- Job: join a piston rod to the gripper jaw that slides above it.
- Measure from the rod's axis, in the jaw's end face: x toward the jaw, z up.
- Jaw: end face from z 15 to 32, with M4 threads at z 18.4 and 26.6, and holes for 2 mm dowels at y ±3, z 22.5.
- Rod: its end stands at x −3.5, with an M4 thread that begins 3.5 mm in. The tenon is 9 across and 2.2 long, with upright flats 7 apart. The rod must not turn.
- Channel: 10.4 wide, floor at z −7. Nothing may pass x −11.
- With the jaw open, a fixed gland nose around the rod ends at x −0.6. The stops give about 0.25 mm.
- Force: 393 N push, 330 N pull, along the rod.
- Screws can be reached only from the side away from the jaw.
- Indoors, greased; 2,000 a year.

The push acts well below the jaw, so this is a bending part. At the lower jaw screw the moment is 393 × 18.4 = 7.2 N m. The section left by hole and counterbore sees about 150 MPa, which 42CrMo4 at 30 HRC takes easily. It is milled in two set-ups and nickel-plated.

- It is 10 wide, 0.2 clear of each channel wall, and ends 1 mm above the floor.
- The head is 9.5 thick against the jaw. The leg below is only 8, which keeps it 0.9 from the gland nose, more than the stops give.
- A fork 7.2 wide and 2 deep takes the rod's flats, so the rod cannot turn with its screw.
- All three screws enter from the free side, with their heads sunk 4.1.
- Two dowel holes locate it on the jaw, because the 4.5 mm screw holes leave play.

The model, in build123d:

```python
"""Driver. Origin on the rod's axis, in the face that the screws enter."""

from math import radians, tan
from build123d import *

EDGE = 0.3  # edge break and lead-in
DRILL_POINT = 140
AXIS_Z = 18
DRIVER_T, DRIVER_W, DRIVER_TOP = 9.5, 10, 49.5
LEG_T, LEG_Z, LEG_TOP, LEG_R = 8, 12, 33.2, 1  # the leg reaches down the channel to the rod
FORK_W, FORK_DEPTH = 7.2, 2  # holds the rod by its flats
JAW_SCREW_ZS = (44.6, 36.4)
CBORE_D = 7.4
CBORE_DEPTH = 4.1
CLEARANCE_M4 = 4.5
DOWEL_D = 2
DOWEL_Y = 3
DOWEL_HOLE = 3.5
DOWEL_DRILL, DOWEL_DRILLED = 1.8, 4
DOWEL_Z = sum(JAW_SCREW_ZS) / 2


def point_length(d, point=DRILL_POINT):
    """How far a drill's tip runs ahead of its full diameter."""
    return d / 2 / tan(radians(point / 2))


def mouth(at, out):
    """The place of a hole on a face that looks toward out."""
    return Plane(origin=at, z_dir=out).location


def half_section(*points):
    """The sketch of a round piece from (radius, z) corners, to revolve about Z."""
    with BuildSketch(Plane.XZ) as section:
        with BuildLine():
            Polyline(*points, close=True)
        make_face()
    return section.sketch


def drilled(d, depth, point=DRILL_POINT):
    """The room of a drilled hole, down from z = 0."""
    with BuildPart() as hole:
        revolve(half_section((0, 1), (d / 2, 1), (d / 2, -depth), (0, -depth - point_length(d, point))), Axis.Z)
    return hole.part


def dowel_hole(d):
    """The room of a countersunk, reamed blind hole, down from z = 0."""
    with BuildPart() as hole:
        add(drilled(DOWEL_DRILL, DOWEL_DRILLED))
        revolve(half_section((0, 0), (d / 2 + EDGE, 0), (d / 2, -EDGE), (d / 2, -DOWEL_HOLE), (0, -DOWEL_HOLE)), Axis.Z)
    return hole.part


with BuildPart() as driver:
    with BuildSketch(Plane.XZ.shift_origin((0, 0, -AXIS_Z))) as side:
        Polygon((0, LEG_Z), (LEG_T, LEG_Z), (LEG_T, LEG_TOP), (DRIVER_T, LEG_TOP), (DRIVER_T, DRIVER_TOP), (0, DRIVER_TOP), align=None)
        fillet(side.vertices().sort_by_distance((LEG_T, LEG_TOP, 0))[0], LEG_R)
    extrude(amount=DRIVER_W / 2, both=True)
    with Locations(*[mouth((0, 0, z - AXIS_Z), (-1, 0, 0)) for z in (*JAW_SCREW_ZS, AXIS_Z)]):
        CounterBoreHole(CLEARANCE_M4 / 2, CBORE_D / 2, CBORE_DEPTH)
    with Locations(*[mouth((DRIVER_T, s * DOWEL_Y, DOWEL_Z - AXIS_Z), (1, 0, 0)) for s in (1, -1)]):
        add(dowel_hole(DOWEL_D), mode=Mode.SUBTRACT)
    with BuildSketch(Plane.YZ.offset(LEG_T - FORK_DEPTH)):
        SlotCenterPoint((0, LEG_Z - AXIS_Z), (0, FORK_W / 2), FORK_W)
    extrude(amount=FORK_DEPTH, dir=(1, 0, 0), mode=Mode.SUBTRACT)

result = driver.part
```
